The chest of a toy robot is one of two shells that meet at y 0. The origin is midway between the shoulders, front is -Y, in mm. It has to seat:

- the back shell, with 2.3 mm screws at x ±17.8, z -13.5 and -40, in tubes that end at y -10;
- two shoulder hubs on the X axis, 11 across, supported near x ±25;
- both arms: 19 mm trunnions through the sides, with 22.2 mm flanges inside x ±31.9 and the arms' faces at x ±34.6;
- the neck: 18 across, its 2.1 groove upward from z 14.3;
- a rocker, 4 thick with a 5.2 bore, turning about Y at x 0, z 0, centred on y -12;
- a vertical 2 mm shaft at y -15, steadied near z -32, fitted from behind;
- a lamp board at y -17, screwed at x ±7.6, z -9.2, behind a window with three 1.9 mm studs, at x ±7, z 7.5 and at x 0, z -26.5;
- the base's 2 mm top, its upper face at z -58.1, with an opening 34.4 wide that reaches forward to y -10.2.

A fist or the head may be pulled with 90 N. 200,000 a year.

Most neighbours are round and cross the seam, so each seat is half a hole, and the other shell closes it. The shell then moulds in ABS from a straight-opening tool. The wall is 2 mm at the seam, where a 1.2 mm tongue stands, and 1.5 at the chest.

The arm openings are 19.25 mm, so each 22.2 mm flange overlaps the wall by about 1.5 mm all round and takes the pull. Inner ribs at x 24 to 25.6 carry the hubs in 11.1 mm seats. The neck's opening is 18.2.

A 5 mm post, 4.4 long, gives the rocker 0.4 mm of end room, and a screw in its end retains it with a 6 mm washer under the head; the head alone, 4.4 across, would pass through the 5.2 bore. The shaft's bearing is a slot that flares toward the rear, so the shaft finds its way in. Bosses carry the board. The window lies in a 0.5 mm recess, with openings for light and three holes for its studs. Two hooked rails under the waist grip the edges of the base's opening.

The part in build123d (millimetres):

```python
"""Torso front."""

import math
from functools import cache
from build123d import *

SUB, KEEP = Mode.SUBTRACT, Mode.INTERSECT
FRONT, REAR = -1, 1
SIDES = (-1, 1)
WALL, CROWN_WALL, THIN, RIB = 2.0, 1.5, 1.6, 1.2  # shells at the seam and at the crown, inner pieces, ribs
DRAFT, FINE_DRAFT = 1.0, 0.6
LIP_HEIGHT, LIP_PLAY = 1.2, 0.08
RECESS = 0.5
INLAY_PLAY = 0.15
PILOT_D = 1.8
BOSS_D = 4.6
STUD_HOLE_D = 2.2
STUD_PAD_D = 4.4
RUNNING_D = 2.2
LEAD_IN = 0.3
TURRET_Y = -15
NECK_D = 18
NECK_KEY = (3, 9.9)
TORSO_ROWS = [(-58, 24.5, 19, 19), (-49, 27.6, 20.4, 21.4), (-38, 30.4, 22, 23.2), (-27, 32.4, 23.2, 24.2), (-16, 33.4, 24, 24.5), (-6, 33.6, 24, 24.5),
              (2, 33.6, 23, 23.8), (8, 33.2, 20.6, 21.2), (12.5, 31.4, 16.8, 17), (15, 28, 13.4, 13.4), (16.4, 22, 10.4, 10.4)]
CHEST_FULLNESS, BACK_FULLNESS = 3.0, 3.8
WAIST_Z, TORSO_TOP = TORSO_ROWS[0][0], TORSO_ROWS[-1][0]
COLLAR_D, SHOULDER_X = 27, 34.3
RELIEF = 0.6
WINDOW_OUTLINE = [(2.8, -29.5), (8.4, 3.6), (11.6, 4.2), (12, 7), (10, 11.4)]
BREASTPLATE = [(6, 1), (23, 6), (14.5, 15.2)]
BELLY_PAD = [(7, -56), (19.5, -56), (23, -50), (18.5, -39.5), (10, -38.5), (7, -42)]
BELLY_RIBS_Z, BELLY_RIB = (-34, -37.5, -41), (9, 1.4)
LIGHT_OPENINGS = [[(2.2, -23), (4.8, -5)], [(4, 5.2), (4, 9.6)]]  # behind the stem and the cap of the window
WINDOW_STUDS = [((-7, 7.5), -16.2), ((7, 7.5), -16.2), ((0, -26.5), -20.8)]  # place and y of the pad
CHEST_BOARD_Y = -17
CHEST_BOARD_Z = -9.2
CHEST_BOARD_SCREWS = [(-7.6, 0), (7.6, 0)]
TORSO_SCREWS, TORSO_PILOTS, TORSO_JOINT_Y = [(s * 17.8, z) for s in SIDES for z in (-13.5, -40)], (10.6, 8.4) * 2, -10
RAIL_INNER, RAIL_OUTER, RAIL_LIP, RAIL_Y, RAIL_DROP = 14.2, 17, 20, {FRONT: -10, REAR: 11}, 2.4
SHAFT_NOTCH = (6, TURRET_Y - 1.7)
HUB_RIB_X, HUB_RIB_HALF = 24, 7.5
STEADY_Z = -31.8  # top bearing of the upright shaft
LEVER = 12
YOKE_DEPTH = 4
YOKE_POST_D = 5
HUB_SEAT_D = 11.1
TRUNNION_SEAT_D = 19.25


def tan(degrees):
    return math.tan(math.radians(degrees))


def span(middle, size):
    return middle - size / 2, middle + size / 2


def point(axis, at, along):
    """The point at `along` on an axis; `at` gives the other two coordinates in the order x, y, z."""
    rest = list(at)
    rest.insert("XYZ".index(axis), along)
    return Vector(*rest)


def across(axis, along):
    """A sketch plane square to an axis, on which the other two coordinates keep their order."""
    return {"X": Plane.YZ, "Y": Plane.XZ, "Z": Plane.XY}[axis].offset(-along if axis == "Y" else along)


def both_sides(half):
    """A closed outline from its right half."""
    return [*half, *((-x, z) for x, z in reversed(half))]


def outline(corners, r=0.0, grow=0.0):
    """A polygon with rounded corners, its sides moved outward by grow."""
    spots = [Vector(*c) for c in corners]
    triples = list(zip(spots[-1:] + spots, spots, spots[1:] + spots[:1]))
    sense = math.copysign(1, sum(b.cross(c).Z for _, b, c in triples))
    runs = []
    for a, b, c in triples:
        u, v = (b - a).normalized(), (c - b).normalized()
        out = (Vector(u.Y + v.Y, -u.X - v.X) * sense) / (1 + u.dot(v))
        convex = math.copysign(1, u.cross(v).Z * sense)
        radius = max(r + convex * grow, 0.4) if r else 0
        corner, half = b + out * grow, math.acos(u.dot(v)) / 2
        leg = radius * math.tan(half)
        runs.append((corner - u * leg, corner + (v - u).normalized() * (radius / math.cos(half) - radius), corner + v * leg))
    edges = []
    for run, following in zip(runs, runs[1:] + runs[:1]):
        edges += [Edge.make_three_point_arc(*run)] if r else []
        edges.append(Edge.make_line(run[2], following[0]))
    return Wire(edges)


def drawn(face, way, draft=0.0):
    """A face extruded along a vector, its sides leaning in by the draft."""
    solid, way = Solid.extrude(face, way), Vector(way)
    if not draft:
        return solid
    sides = [f for f in solid.faces() if abs(f.normal_at().dot(way.normalized())) < 0.5]
    return solid.draft(sides, Plane(face.center(), z_dir=way), draft).solid()


class Pad(BasePartObject):
    """An outline drawn along an axis from start to end. It has its size at start and narrows by the draft."""

    def __init__(self, axis, corners, start, end, r=0.0, draft=DRAFT, grow=0.0, mode=Mode.ADD):
        face = Face(across(axis, start) * outline(corners, r, grow))
        super().__init__(drawn(face, point(axis, (0, 0), end - start), draft), mode=mode)


class Block(Pad):
    """A rectangular pad between the limits us and vs."""

    def __init__(self, axis, us, vs, start, end, r=0.0, draft=DRAFT, grow=0.0, mode=Mode.ADD):
        super().__init__(axis, [(us[0], vs[0]), (us[1], vs[0]), (us[1], vs[1]), (us[0], vs[1])], start, end, r, draft, grow, mode)


class Peg(BasePartObject):
    """A round boss or hole along an axis. It has the diameter d at start and narrows by the draft."""

    def __init__(self, axis, at, d, start, end, draft=0.0, mode=Mode.ADD):
        plane = Plane(point(axis, at, start), x_dir=(0, 0, 1) if axis == "X" else (1, 0, 0), z_dir=point(axis, (0, 0), end - start))
        length = abs(end - start)
        solid = Solid.make_cone(d / 2, d / 2 - length * tan(draft), length, plane) if draft else Solid.make_cylinder(d / 2, length, plane)
        super().__init__(solid, mode=mode)


class Bore(BasePartObject):
    """A hole from its mouth to its end, with a lead-in chamfer. It has the diameter d half way down."""

    def __init__(self, axis, at, d, mouth, end, draft=0.0):
        plane, depth = Plane(point(axis, at, mouth), z_dir=point(axis, (0, 0), end - mouth)), abs(end - mouth)
        wide, narrow = (d / 2 + s * (depth - LEAD_IN) / 2 * tan(draft) for s in (1, -1))
        profile = Wire.make_polygon([(0, 0), (wide + LEAD_IN, 0), (wide, LEAD_IN), (narrow, depth), (0, depth)])
        super().__init__(plane * Solid.revolve(Face(Plane.XZ * profile), 360, Axis.Z), mode=SUB)


class Pilot(Bore):
    """The cored hole for a thread-forming screw."""

    def __init__(self, axis, at, mouth, end):
        super().__init__(axis, at, PILOT_D, mouth, end, FINE_DRAFT)


def seam_face(half, axis="Y"):
    """The flat face on which a half body meets its other half."""
    return max((f for f in half.faces() if tuple(f.bounding_box().size)["XYZ".index(axis)] < 0.01), key=lambda f: f.area)


def lip(body, openings, axis="Y"):
    """The tongue that stands on the rim of the first shell of a pair. It stops short of each opening in the seam."""
    ring = seam_face(body(FRONT, WALL / 2 + LIP_PLAY), axis) - seam_face(body(FRONT, WALL), axis)
    for box in (opening.bounding_box() for opening in openings):
        ring -= Solid.make_box(*(box.size + (0.4, 0.4, 0.4)), Plane(box.min - (0.2, 0.2, 0.2)))
    return [Solid.extrude(face, point(axis, (0, 0), LIP_HEIGHT)) for face in ring.faces()]


@cache
def trunk(side, inset=0.0):
    """The torso, lofted through its rows. Its wall thins toward the middle of chest and back."""
    power = CHEST_FULLNESS if side == FRONT else BACK_FULLNESS
    sections = []
    for z, half, chest, back in TORSO_ROWS:
        level = 2 * (z - WAIST_Z) / (TORSO_TOP - WAIST_Z) - 1
        z, half, depth = z - inset * level, half - inset, (chest if side == FRONT else back) - min(inset, CROWN_WALL)
        spot = lambda x, y: Vector(x - y * tan(DRAFT) * x / half, side * y, z - level * y * tan(FINE_DRAFT))
        quarter = [(half * math.cos(t) ** (2 / power), depth * math.sin(t) ** (2 / power)) for t in map(math.radians, (0, 8, 24, 45, 66, 82))]
        points = [spot(x, y) for x, y in [*quarter, (0, depth), *((-x, y) for x, y in reversed(quarter))]]
        ways = [spot(half, 1) - spot(half, 0), spot(-half, 0) - spot(-half, 1)]
        skin = Edge.make_spline(points, [w * (0.3 * depth) for w in ways], parameters=list(range(len(points))), scale=False)
        sections.append(Wire([skin, Edge.make_line(points[-1], points[0])]))
    return Solid.make_loft(sections)


@cache
def torso_body(side, inset=0.0):
    with BuildPart() as torso:
        r, x = COLLAR_D / 2 - inset, SHOULDER_X - inset
        Peg("X", (0, 0), 2 * r, -x - 1, x + 1)
        Block("Y", span(0, 2 * x), span(0, 2 * COLLAR_D), 0, side * COLLAR_D, mode=KEEP)
        add(trunk(side, inset))
    return torso.solid()


def waist_rails(side):
    """Two hooked rails under the waist, which the base closes on."""
    low = WAIST_Z - RAIL_DROP
    with BuildPart() as rails:
        hook = [(RAIL_OUTER, WAIST_Z + 1), (RAIL_OUTER, low), (RAIL_LIP, low), (RAIL_LIP, low - RAIL_OUTER + RAIL_INNER + 0.4)]
        Pad("Y", both_sides(hook), 0, RAIL_Y[side], draft=FINE_DRAFT)
    return rails.part


def torso_openings(side):
    """The seats of neck, shoulder hubs and arms, and the way through the waist."""
    with BuildPart() as openings:
        Peg("Z", (0, 0), NECK_D + 0.2, TORSO_TOP - 5, TORSO_TOP + 3)
        for s in SIDES:
            Peg("X", (0, 0), HUB_SEAT_D, s * (HUB_RIB_X - 2), s * (HUB_RIB_X + 3))
            Peg("X", (0, 0), TRUNNION_SEAT_D, s * (SHOULDER_X - 4), s * (SHOULDER_X + 3))
        Block("Y", span(0, 2 * RAIL_INNER), (WAIST_Z - 8, WAIST_Z + 4), -side * 2, RAIL_Y[side], draft=FINE_DRAFT)
        if side == FRONT:
            Block("Y", span(0, SHAFT_NOTCH[0]), (WAIST_Z - 3, WAIST_Z + 3), RAIL_Y[side] + 1, SHAFT_NOTCH[1])
        else:
            Block("Y", span(0, NECK_KEY[0] + 0.3), (TORSO_TOP - 5, TORSO_TOP + 3), NECK_D / 2 - 2, NECK_KEY[1] + 0.2)
    return openings.solids()


def hub_ribs(side):
    """The inner bearings of the shoulder hubs."""
    with BuildPart() as ribs:
        for s in SIDES:
            Block("Y", (s * HUB_RIB_X, s * (HUB_RIB_X + THIN)), span(0, 2 * HUB_RIB_HALF), 0, side * 25, draft=-FINE_DRAFT)
    return ribs.part


def window_prism(grow=0.0):
    return Pad("Y", both_sides(WINDOW_OUTLINE), -12, -30, r=0.8, draft=0, grow=grow, mode=Mode.PRIVATE)


post_foot, post_top = span(-LEVER, YOKE_DEPTH + 0.4)
board_screws = [(x, CHEST_BOARD_Z + z) for x, z in CHEST_BOARD_SCREWS]
with BuildPart() as relief:
    Pad("Y", both_sides(BREASTPLATE), -8, -30, r=1, draft=0)
    for s in SIDES:
        Pad("Y", [(s * x, z) for x, z in BELLY_PAD], -8, -30, r=1.5, draft=0)
    for z in BELLY_RIBS_Z:
        Block("Y", span(0, BELLY_RIB[0]), span(z, BELLY_RIB[1]), -8, -30, r=0.5, draft=0)
    add(trunk(FRONT, -RELIEF), mode=KEEP)
with BuildPart() as inside:
    add(hub_ribs(FRONT))
    for at in TORSO_SCREWS:
        Peg("Y", at, BOSS_D, TORSO_JOINT_Y, -25, -FINE_DRAFT)
    for at in board_screws:
        Peg("Y", at, BOSS_D, CHEST_BOARD_Y, -25, -FINE_DRAFT)
    for at, pad in WINDOW_STUDS:
        Peg("Y", at, STUD_PAD_D, pad, -25, -DRAFT)
    # post of the yoke and top bearing of the upright shaft
    Peg("Y", (0, 0), YOKE_POST_D + 1.6, post_foot, -25, -DRAFT)
    Peg("Y", (0, 0), YOKE_POST_D, post_top, post_foot, -FINE_DRAFT)
    Block("Y", span(0, 12), span(STEADY_Z, RIB + 0.2), TURRET_Y + 3, -25, draft=-FINE_DRAFT)
    Peg("Z", (0, TURRET_Y), RUNNING_D, STEADY_Z - 2, STEADY_Z + 2, mode=SUB)
    Pad("Z", both_sides([(RUNNING_D / 2, TURRET_Y), (RUNNING_D / 2 + 0.05, TURRET_Y + 1.5), (2.4, TURRET_Y + 3.1)]), STEADY_Z - 2, STEADY_Z + 2, draft=0, mode=SUB)
with BuildPart() as shell:
    add([torso_body(FRONT), relief.part, waist_rails(FRONT)])
    add(torso_body(FRONT, WALL) - inside.part, mode=SUB)
    add(lip(torso_body, [*torso_openings(FRONT), *hub_ribs(FRONT).solids()]))
    add(torso_openings(FRONT), mode=SUB)
    add(window_prism(INLAY_PLAY) - trunk(FRONT, RECESS), mode=SUB)
    for opening in LIGHT_OPENINGS:
        Pad("Y", both_sides(opening), -30, -15, r=1, draft=0, mode=SUB)
    for at, pad in WINDOW_STUDS:
        Peg("Y", at, STUD_HOLE_D, pad, -26, mode=SUB)
    for at, depth in zip(TORSO_SCREWS, TORSO_PILOTS):
        Pilot("Y", at, TORSO_JOINT_Y, TORSO_JOINT_Y - depth)
    for at in board_screws:
        Pilot("Y", at, CHEST_BOARD_Y, CHEST_BOARD_Y - 5.7)
    Pilot("Y", (0, 0), post_top, post_top - 11.5)

result = shell.part
```
